The lid closes the electronics box in a rescue float's deck. People lean on the dome above it.

- Datum: centre of the lid's lower face, x across, y forward, z up.
- Box rim: oval, 252 x 177. Twelve M3 inserts at (120 cos t, 82.5 sin t), t every 30°. The O-ring lies in the rim; the box's inside is 219 x 144, with a flat at each side, 105.1 from the centre and square to a line 15° aft of the x axis.
- Dome: 88 mm across, centred at y 23; six screws from below on radius 34; O-ring 82 x 2.5 mm.
- Lamp board under the dome: three screws on radius 23.5, underside at z 9.5. Its wires pass at y 54, an antenna at (11.5, 47.5).
- Charging socket: 13 mm with a flat, at y -51.5. Key pad lead at (97, 21).
- Battery strap below: top at z -11.5, flat from x -50 to 50 and from y -22 to 45.5, with screw heads at (±43.2, 0.2 and 21.8).
- 500 N on the dome, 0.15 bar outside.
- A 1 mm sheet covers the top, so screws must lie flush.
- Sun and sea; 2,000 a year.

0.15 bar over the sealed oval is about 400 N, and a leaning swimmer adds 500 N at the dome. I prop the lid instead of trusting a flat plate with that. A ring under the dome's rim reaches down to the battery strap and passes the push into it. About the front third of the ring stands ahead of the strap, with nothing under it; there the box's rim, close by, carries the lid. Two collars carry the ring round the two screw heads in its way. Ten ribs, 2.6 mm thick, run out from the ring and stiffen the rest.

The plate is 3.5 mm of ASA, which stands sun and salt and moulds with all these features in one shot. An 8 mm lip drops into the box with 0.25 mm of play and centres the lid before the screws go in.

The dome's O-ring lies in a groove 1.9 mm deep, which squeezes it 24%; the wall is thickened below to make up for the groove. Three posts, 6 mm high, lift the lamp board. The twelve rim holes are countersunk so the cover sheet lies flat.

The model, in CadQuery:

```python
"""Lid."""

import cadquery as cq
from math import cos, hypot, radians, sin

DRAFT = 0.6  # degrees, injection mouldings
SIDES = (-1, 1)  # left, right
HULL_T = 100
DECK = HULL_T / 2
TAP_CLEAR = 3.1
GLUE_GAP = 0.05
COVER_A, COVER_B = 126, 88.5
LID_Z = 41.5
LID_T = 3.5
FLANGE_T = 4.3
BOX_WALL, WALL_TOP, WALL_FOOT = 3, 13.5, 15  # insets of the outer face
SKID_T = 2
PLATE_T = 3
PLATE_Z = SKID_T - DECK
PLATE_TOP = PLATE_Z + PLATE_T
RING_D = 2.5
RING_W = 3.3
RING_DEPTH = 1.9
RIM_SCREWS = 12
LID_SCREW_INSET = 6
M3_CLEAR, M3_SINK = 3.4, 6.8
LIP_T, LIP_H, LID_RIB_T, LID_RIB_TURNS = 2.2, 8, 2.6, (25, -15, -45, -65, -78)  # the lid's lip, and its ribs, which run out from the dome
COLLAR_BORE = 7  # the ring that props the lid passes round two strap screws
GLAND_ANGLE = 15
GLAND_FLAT = 121.5
DOME_Y = 23
DOME_SCREWS = 6
DOME_SCREW_R = 34
DOME_SEAL_BORE = 82
SOCKET_Y = -51.5
SOCKET_D = 13
SOCKET_FLAT = 5.6
TAIL_AT = (97, 21)  # slot for the key pad's flat lead, potted, with at least 3 mm of the pad's adhesive all round
BEACON_POST = 6
BEACON_SCREW_R = 23.5
HARNESS_Y = 31  # slot under the dome, from the dome's centre
STUB_AT = (11.5, DOME_Y + 24.5)
STUB_FOOT = 4
CELL_PITCH = 21.6
PACK_Y = 11
PACK_H = 73
STRAP_Z = PLATE_TOP + PACK_H
STRAP_T = 2


def on_oval(inset):
    """Screw places round the cover."""
    turns = [radians(360 * k / RIM_SCREWS) for k in range(RIM_SCREWS)]
    return [((COVER_A - inset) * cos(t), (COVER_B - inset) * sin(t)) for t in turns]


def on_circle(radius, count, start):
    turns = [radians(start + 360 * k / count) for k in range(count)]
    return [(radius * cos(t), radius * sin(t)) for t in turns]


def grid(width, length):
    return [(x * width / 2, y * length / 2) for x in SIDES for y in SIDES]


WALL_SLOPE = (WALL_FOOT - WALL_TOP) / (LID_Z - FLANGE_T - PLATE_TOP)


def inner_inset(z):
    return BOX_WALL + WALL_FOOT - WALL_SLOPE * (z - PLATE_TOP)


LID_SCREWS = on_oval(LID_SCREW_INSET)
DOME_BOSSES = on_circle(DOME_SCREW_R, DOME_SCREWS, 0)
BEACON_HOLES = on_circle(BEACON_SCREW_R, 3, -90)
PACK_HOLES = grid(4 * CELL_PITCH, CELL_PITCH)
POSTS = [(x, PACK_Y + y) for x, y in PACK_HOLES]


def turn_z(angle):
    return cq.Location((0, 0, 0), (0, 0, 1), angle)


def turned(*points):
    """A body of revolution about z, from (radius, z) points."""
    return cq.Workplane("XZ").polyline(points).close().revolve(360, (0, 0, 0), (0, 1, 0))


def oval(inset, z=0, flats=0):
    """The cover's ellipse; cut to match the two flats of the box's inside where flats gives their distance."""
    outline = cq.Sketch().face(cq.Workplane().ellipse(COVER_A - inset, COVER_B - inset).val())
    if flats:
        places = [turn_z(t) * cq.Location((flats - inset + 10, 0, 0)) for t in (-GLAND_ANGLE, 180 + GLAND_ANGLE)]
        outline = outline.push(places).rect(20, 100, mode="s").reset()
    return outline.moved(cq.Location((0, 0, z)))


def oval_body(low, high, flats=0):
    """A drafted oval between two (inset, z) levels."""
    return cq.Workplane().placeSketch(oval(*low, flats), oval(*high, flats)).loft(ruled=True)


lip, seal, foot = inner_inset(LID_Z) + 0.25, (DOME_SEAL_BORE + RING_D) / 2, STRAP_Z + STRAP_T - LID_Z
half, band = LID_RIB_T / 2, RING_W / 2 + 1.5

lid = (
    oval_body((0, 0), (0.1, LID_T))
    .union(oval_body((lip + 0.3, -LIP_H), (lip, 0), GLAND_FLAT))  # locating lip
    .cut(oval_body((lip + LIP_T - 0.1, -LIP_H), (lip + LIP_T, 0), GLAND_FLAT))
)

rib_places = [
    cq.Location((0, DOME_Y, 0)) * turn_z(t) * cq.Location((seal + COVER_A / 2, 0, 0))
    for turn in LID_RIB_TURNS
    for t in (turn, 180 - turn)
]
ribs = (
    cq.Workplane()
    .placeSketch(cq.Sketch().push(rib_places).rect(COVER_A, LID_RIB_T))
    .extrude(0.5 - LIP_H, taper=1)
    .intersect(oval_body((lip + 1, -LIP_H), (lip + 1, 0), GLAND_FLAT))
)
lid = lid.union(ribs)

# the wall keeps its thickness under the dome's groove, and a ring props it on the battery strap
prop = turned(
    (seal - band - 1.5, 0), (seal - band, -RING_DEPTH), (seal - half, -RING_DEPTH), (seal - half + 0.2, foot),
    (seal + half - 0.2, foot), (seal + half, -RING_DEPTH), (seal + band, -RING_DEPTH), (seal + band + 1.5, 0),
)
lid = lid.union(prop.translate((0, DOME_Y, 0)))

for x, y in POSTS:
    if abs(hypot(x, y - DOME_Y) - seal) < 4:  # collars carry it round two strap screws
        at = cq.Vector(x, y, foot)
        lid = lid.union(cq.Solid.makeCone(COLLAR_BORE / 2 + LIP_T - 0.2, COLLAR_BORE / 2 + LIP_T, -foot, at))
        lid = lid.cut(cq.Solid.makeCone(COLLAR_BORE / 2, COLLAR_BORE / 2 - 0.15, -foot - RING_DEPTH, at))

# under the face sheet
lid = (
    lid.copyWorkplane(cq.Workplane(origin=(0, 0, LID_T)))
    .pushPoints(LID_SCREWS)
    .cskHole(M3_CLEAR, M3_SINK, 90, depth=LID_T)
)

# under the dome
for x, y in BEACON_HOLES:
    lid = lid.union(cq.Solid.makeCone(2.7, 2.5, BEACON_POST, cq.Vector(x, DOME_Y + y, LID_T)))
beacon_bores = (
    cq.Workplane(origin=(0, DOME_Y, LID_T - 1)).pushPoints(BEACON_HOLES).circle(0.9).extrude(BEACON_POST + 1)
)
dome_holes = cq.Workplane(origin=(0, DOME_Y, 0)).pushPoints(DOME_BOSSES).circle(TAP_CLEAR / 2).extrude(LID_T)
groove = (
    cq.Workplane(origin=(0, DOME_Y, LID_T))
    .circle(seal + RING_W / 2)
    .circle(seal - RING_W / 2)
    .extrude(-RING_DEPTH)
    .faces("<Z")
    .edges()
    .fillet(0.4)
)
lid = lid.cut(beacon_bores).cut(dome_holes).cut(groove)

openings = (
    cq.Sketch()
    .push([(0, SOCKET_Y)])  # SP13 cut-out, with its flat
    .circle(SOCKET_D / 2 + 0.1)
    .push([(0, SOCKET_Y - SOCKET_FLAT - 0.1 - 3 / 2)])
    .rect(SOCKET_D, 3, mode="s")
    .push([(0, DOME_Y + HARNESS_Y)])
    .slot(17 - 8, 8)
    .push([TAIL_AT])
    .slot(6.4 - 2.4, 2.4)
    .push([STUB_AT])
    .circle(STUB_FOOT / 2 + GLUE_GAP)
    .reset()
    .clean()
)
lid = lid.cut(cq.Workplane().placeSketch(openings).extrude(LID_T, taper=-DRAFT))

result = lid
```
